An aileron servo sits on a removable cover in the underside of a drone's left wing. The thin skin can't hold the cover's screws; this part does. Datum: the middle of the cover, x along the hinge, y aft, in mm.
- Skin: 0.6 thick, with an opening of 67 × 75, R6.5. The part is bonded inside it.
- Cover: 66 × 74, R6, to lie flush outside; its edge is 0.9 thick. Its inner step, 58 × 66, cut away 8.5 in diameter round each screw, must pass through with the servo.
- Four 2.2 × 6.5 tapping screws at x ±27.5, y ±31.5.
- Wing section there: chord 292, 54 thick, 2 % camber, tapering by 19 and 4.5 per 100 of span. The bay's middle is 141 behind the leading edge. The hinge runs 8.2° askew of that edge and nears it toward the tip, which is +x.
- Foam behind the skin is cut back to 80 × 88.
- Pushrod force: up to 96 N along y, at x −23, close to the skin (the servo's 2.5 N m on a 34 arm, which stands 40° from square to the rod at full throw).
- 60 a year.

What is needed is a doubler that follows a curved, tapering skin and gives four small screws something to bite. Each screw sees 96 / 4 = 24 N in shear, and the pushrod's offset raises the worst to about 34 N, which PA12 holds. Printed from powder, it takes the wing's curve on its face without a tool.

It is a flat ring, 78 × 86 mm outside, so it fits within the cut-back foam. Its opening is 59 × 67 mm, half a millimetre clear of the cover's step on every side. The ring is about 2.3 mm thick where it is bonded to the skin.

That is too thin for a 6.5 mm screw, so a 7.5 mm boss stands at each corner and reaches about 7.5 mm in from the wing's surface, with a 1.75 mm pilot hole.

The cover's edge is thicker than the skin. A shallow rebate in the ring, 0.87 mm below the wing's surface, takes up the difference, and the cover lies flush.

The model, in CadQuery:

```python
"""Left servo frame. The origin is on the aileron's hinge line, at its horn: the cover's middle lies at x 18, y -77. z is up."""

import math
import cadquery as cq

GLUE = 0.12
WING = [(190, 0, 500, 112), (721.5, 0, 450, 91), (2020, 0, 200, 32)]
ROOT_X, BREAK_X, TIP_X = (row[0] for row in WING)
CAMBER = 0.02
SKIN = 0.6
AILERON_FROM, AILERON_TO, AILERON_HINGE = 1170, 1900, 0.75
BAY_X = 18
BAY_Y = -77
BAY_W = 66
BAY_L = 74
COVER_FLANGE = 0.9
BAY_SCREWS = [(BAY_X + x * (BAY_W / 2 - 5.5), BAY_Y + y * (BAY_L / 2 - 5.5)) for x in (1, -1) for y in (1, -1)]
SIDES = (1, -1)
UP = (0, 0, 1)


def pin(at, d, length):
    return cq.Workplane("XY", origin=at).circle(d / 2).extrude(length)


def foil_height(s, chord, thick, side, camber=CAMBER):
    """Height of the upper (side 1) or lower (side -1) surface at the fraction s of the chord: a NACA four-digit section."""
    return side * 5 * thick * (0.2969 * math.sqrt(s) - 0.126 * s - 0.3516 * s ** 2 + 0.2843 * s ** 3 - 0.1036 * s ** 4) + 4 * camber * chord * s * (1 - s)


def foil_points(chord, thick, side, inset=0.0, camber=CAMBER, end=1.0, rim=0.0, count=14):
    """Points (y, z) along one surface from the leading edge, inset inside it; they stop rim short of the chord plane."""
    def at(v):
        return cq.Vector(v * v * chord, foil_height(v * v, chord, thick, side, camber), 0)

    def point(u):
        way = (at(u + 1e-5) - at(max(u - 1e-5, 0))).normalized()
        return at(u) + cq.Vector(way.y, -way.x, 0) * (inset * side)

    def meets(outside, inside):
        for _ in range(30):
            u = (outside + inside) / 2
            outside, inside = (u, inside) if point(u).y * side < rim else (outside, u)
        return inside

    first, last = meets(0, 0.5), min(meets(1, 0.5), math.sqrt(end))
    points = [point(first + (last - first) * k / count) for k in range(count + 1)]
    return [(p.x, p.y if p.y * side > rim + 1e-4 else rim * side) for p in points]


def curve(points):
    return cq.Edge.makeSpline(points, parameters=list(range(len(points))))


def foil(plane, chord, thick, inset=0.0, camber=CAMBER, land=0.6):
    """A closed section on the plane, its chord along the plane's x, with a land at the trailing edge."""
    top, bottom = (foil_points(chord, thick, side, inset, camber, 1 - 12 * inset / chord) for side in SIDES)
    top[-1], bottom[-1] = (top[-1][0], max(top[-1][1], land)), (top[-1][0], min(bottom[-1][1], -land))
    bottom[0] = top[0] = ((top[0][0] + bottom[0][0]) / 2, 0)
    edge = curve([plane.toWorldCoords(p) for p in top[::-1] + bottom[1:]])
    return cq.Wire.assembleEdges([edge, cq.Edge.makeLine(edge.endPoint(), edge.startPoint())])


def wing_row(x):
    """Leading edge, chord and thickness of the wing at x."""
    a, b = WING[:2] if x <= BREAK_X else WING[1:]
    return [u + (v - u) * (x - a[0]) / (b[0] - a[0]) for u, v in zip(a[1:], b[1:])]


def wing_foil(x, inset=0.0):
    edge, chord, thick = wing_row(x)
    return foil(cq.Plane((x, edge, 0), (0, 1, 0), (1, 0, 0)), chord, thick, inset)


def wing_body(start, end, inset=0.0):
    return cq.Solid.makeLoft([wing_foil(x, inset) for x in (start, end)], True)


def hinge_point(x):
    """The aileron's hinge line at x, in the wing's coordinates."""
    edge, chord, thick = wing_row(x)
    return cq.Vector(x, edge + AILERON_HINGE * chord, foil_height(AILERON_HINGE, chord, thick, 0))


def aileron_frame():
    """The frame of the aileron's horn, in the coordinates of the wing."""
    a, b = hinge_point(AILERON_FROM), hinge_point(AILERON_TO)
    middle, way = (a + b) * 0.5, (b - a).normalized()
    return cq.Plane(middle, way, cq.Vector(UP) - way * way.z)


def bay_opening(grow=0.0):
    """The opening of a servo's bay, as a solid that reaches through the lower skin."""
    return (
        cq.Workplane("XY", origin=(BAY_X, BAY_Y, -50))
        .rect(BAY_W + 2 * grow, BAY_L + 2 * grow)
        .extrude(48)
        .edges("|Z")
        .fillet(max(6 + grow, 2))
    )


def wing_bay(inset):
    """The wing round the aileron's servo, in the frame of the horn."""
    return wing_body(1450, 1620, inset).moved(cq.Location(aileron_frame()).inverse)


def bay_seats():
    """Where the cover's screws bear, in the frame of the horn."""
    wing = wing_bay(0)
    seats = []
    for x, y in BAY_SCREWS:
        inside = cq.Edge.makeLine(cq.Vector(x, y, -100), cq.Vector(x, y, 100)).intersect(wing)
        seats.append((x, y, round(min(v.Z for v in inside.Vertices()) - 0.45, 2)))
    return seats


def servo_frame(inset=SKIN + GLUE):
    """Lies inside the lower skin; the cover is screwed to it."""
    seats = bay_seats()
    frame = bay_opening(6).cut(bay_opening(-3.5)).cut(wing_bay(3))
    for seat in seats:
        frame = frame.union(pin(seat, 7.5, 8))
    frame = frame.intersect(wing_bay(inset))
    frame = frame.cut(bay_opening(0.5).cut(wing_bay(COVER_FLANGE - 0.03)))  # rebate for the cover
    for seat in seats:
        frame = frame.cut(pin(seat, 1.75, 9))
    return frame


result = servo_frame()
```
